- The visible top of a mini stepper's step counter, which also holds its display and circuit board.
- Datum: the top of the post, 60 mm across; x and y from its axis.
- A soft cup in the post takes the case. Its rim ends 1.5 mm up, and six ribs inside leave about 52 mm. A notch in the rim at +y, 12 mm wide and 0.7 mm deep, lets a fingernail under the case.
- Display: 32 × 18 × 2 mm, centred at y = 5. Under it, 8 mm either side of its centre, stand two rubber contact strips, 36 × 2 × 4.8 mm, to be squeezed by 0.5 to 1 mm against the board.
- Board: 49 mm across, with screw holes at (±20.5, 5) and (±15, −15) for 2.2 mm tapping screws. The screws at y = −15 also hold a lid under the board, which keeps the coin cell from children.
- Window: 31 × 15 × 0.8 mm with corners rounded to 2 mm, over the display.
- Button: 16 × 8 mm with round ends, at y = −16, with a wider flange below.
- It is pulled out for a new battery.
- 100,000 a year.

Everything hangs from the face, so one ABS moulding locates it all. The face is 2 mm thick, 59 mm across, and stands 4 mm above the post with a sloped edge.

A 52.5 mm skirt reaches 8 mm below the datum. The cup's ribs grip it by about 0.2 mm a side, so it pulls out without a tool for its fastening. Its bore clears the board by 0.4 mm.

Four screw bosses end 4 mm below the datum, where the board lands. The display's underside lies at the datum, so the 4.8 mm strips are squeezed to 4 mm whatever the screws' torque. Thin walls round display and strips keep them in line. Left square, their two outer corners at y = 15.4 would stand only 0.03 to 0.2 mm from the skirt, and mould steel that thin would break. So these corners are cut back to 23.8 mm from the axis, which leaves at least 1 mm for the steel and 0.75 mm of wall.

The window lies flush in a 0.8 mm recess over a 27 × 11 mm opening. The button's opening has 0.2 mm of play all round and holds back its flange.

The model, in FreeCAD:

```python
"""Counter case."""

import math

import FreeCAD as App
import Part
from FreeCAD import Vector

POST_D = 60
RIM_T = 1.5
FACE_TOP = 4
FACE_UNDER = 2
CASE_D = 52.5
LCD_W = 32
LCD_H = 18
LCD_Y = 5
WINDOW_W = 31
WINDOW_H = 15
WINDOW_T = 0.8
ZEBRA_L = 36
ZEBRA_T = 2
ZEBRA_OFF = 8
NEST_R = 23.8  # the nest's outer corners end here, 1 mm inside the skirt, for the mould's steel
BUTTON_W = 16
BUTTON_H = 8
BUTTON_Y = -16
BOARD_TOP = -4
DISPLAY_SCREWS, LID_SCREWS = [(-20.5, LCD_Y), (20.5, LCD_Y)], [(-15, -15), (15, -15)]
BOARD_SCREWS = DISPLAY_SCREWS + LID_SCREWS


def revolved(*corners):
    """A round body from its half section (r, z)."""
    points = [Vector(x, 0, z) for x, z in corners]
    section = Part.Face(Part.makePolygon(points + points[:1]))
    return section.revolve(Vector(0, 0, 0), Vector(0, 0, 1), 360)


def nest_outline(more):
    """Corners of the display and its two connector strips in plan, grown by more."""
    lcd_x, zebra_x = (LCD_W + more) / 2, (ZEBRA_L + more) / 2
    outer_y, inner_y = (LCD_H + more) / 2, ZEBRA_OFF - (ZEBRA_T + more) / 2
    return [
        (zebra_x, outer_y), (-zebra_x, outer_y), (-zebra_x, inner_y), (-lcd_x, inner_y),
        (-lcd_x, -inner_y), (-zebra_x, -inner_y), (-zebra_x, -outer_y), (zebra_x, -outer_y),
        (zebra_x, -inner_y), (lcd_x, -inner_y), (lcd_x, inner_y), (zebra_x, inner_y),
    ]


def display_nest(more, lean):
    """The display and its two connector strips in plan, grown by more, standing under the case's face."""
    bottom = BOARD_TOP + 0.5
    height = FACE_UNDER - bottom
    spread = 2 * height * math.tan(math.radians(lean))
    sections = []
    for growth, z in [(more + spread, bottom), (more, FACE_UNDER)]:
        points = [Vector(x, LCD_Y + y, z) for x, y in nest_outline(growth)]
        sections.append(Part.makePolygon(points + points[:1]))
    return Part.makeLoft(sections, True, True)  # solid, ruled


def window_block(width, height, depth, radius):
    """A block with rounded corners, sunk from the case's face over the display."""
    corner = Vector(-width / 2, LCD_Y - height / 2, FACE_TOP - depth)
    block = Part.makeBox(width, height, depth, corner)
    upright = [e for e in block.Edges if abs(e.Vertexes[0].Z - e.Vertexes[1].Z) > depth / 2]
    return block.makeFillet(radius, upright)


r, grip = POST_D / 2 - 0.5, CASE_D / 2
case = revolved((0, FACE_TOP), (r - 4, FACE_TOP), (r, FACE_TOP - 1), (r, RIM_T), (grip, RIM_T), (grip - 0.15, -8), (grip - 1.3, -8), (grip - 1.45, FACE_UNDER), (0, FACE_UNDER))
nest_limit = revolved((0, BOARD_TOP), (NEST_R - 0.06, BOARD_TOP), (NEST_R + 0.02, FACE_TOP), (0, FACE_TOP))  # leans as the nest does
case = case.fuse(display_nest(2.8, -0.6).common(nest_limit)).cut(display_nest(0.15, 0.6))

screw_post = revolved((0.9, 0), (2.4, 0), (2.5, FACE_UNDER - BOARD_TOP), (0.83, FACE_UNDER - BOARD_TOP))
for x, y in BOARD_SCREWS:
    case = case.fuse(screw_post.translated(Vector(x, y, BOARD_TOP)))

window_seat = window_block(WINDOW_W + 0.2, WINDOW_H + 0.2, WINDOW_T, 2.1)
window = window_block(WINDOW_W - 4, WINDOW_H - 4, FACE_TOP - FACE_UNDER, 1)

end_r = (BUTTON_H + 0.4) / 2
end_x = (BUTTON_W + 0.4) / 2 - end_r
low_y, high_y = BUTTON_Y - end_r, BUTTON_Y + end_r
button_outline = Part.Wire([
    Part.LineSegment(Vector(-end_x, low_y, FACE_TOP), Vector(end_x, low_y, FACE_TOP)).toShape(),
    Part.Arc(Vector(end_x, low_y, FACE_TOP), Vector(end_x + end_r, BUTTON_Y, FACE_TOP), Vector(end_x, high_y, FACE_TOP)).toShape(),
    Part.LineSegment(Vector(end_x, high_y, FACE_TOP), Vector(-end_x, high_y, FACE_TOP)).toShape(),
    Part.Arc(Vector(-end_x, high_y, FACE_TOP), Vector(-end_x - end_r, BUTTON_Y, FACE_TOP), Vector(-end_x, low_y, FACE_TOP)).toShape(),
])
button = Part.Face(button_outline).extrude(Vector(0, 0, FACE_UNDER - FACE_TOP))

result = case.cut(window_seat).cut(window).cut(button)
Part.show(result)
```
